Toothed belts in a robot arm drift sideways and need a rim at each side of the motor's pulley. The rims are separate pieces, because the pulleys are cut from toothed bar.

- Pulley: aluminium, 49.7 mm over its teeth. Beside the teeth, at each end, is a round seat 40.07 mm across and 1.2 mm long.
- Belt: its back runs at 52.7 mm diameter and must not climb over the rim.
- The rim turns at up to 6,000 rpm, takes only the belt's light side push and must never work loose.
- There is no room for screws.
- Three pulleys in each arm have two rims each: 6,000 a year.

A plain flat ring does this, held by its own grip. The bore is 40.00 mm on a seat of 40.07, a press fit of 0.07 mm. Even if the pulley did not yield at all, the ring would stretch by 0.07 / 40, which is about 120 MPa in aluminium. 6061-T6 bears about twice that.

The outside is 54 mm, so the rim stands 0.65 mm above the belt's back and over 2 mm above the teeth. The ring is 1.2 mm thick, as long as its seat, and rests against the ends of the teeth.

It is turned and parted off from tube, which wastes little metal in the middle, and then tumbled to take off the burrs that would cut the belt. Both faces are alike, so it cannot be fitted the wrong way round.

The model, in FreeCAD:

```python
"""Large guide ring."""

import FreeCAD as App
import Part
from FreeCAD import Vector

RING_T = 1.2
LARGE_RING = Part.makeCylinder(54 / 2, RING_T).cut(Part.makeCylinder(40 / 2, RING_T))

result = LARGE_RING
Part.show(result)
```
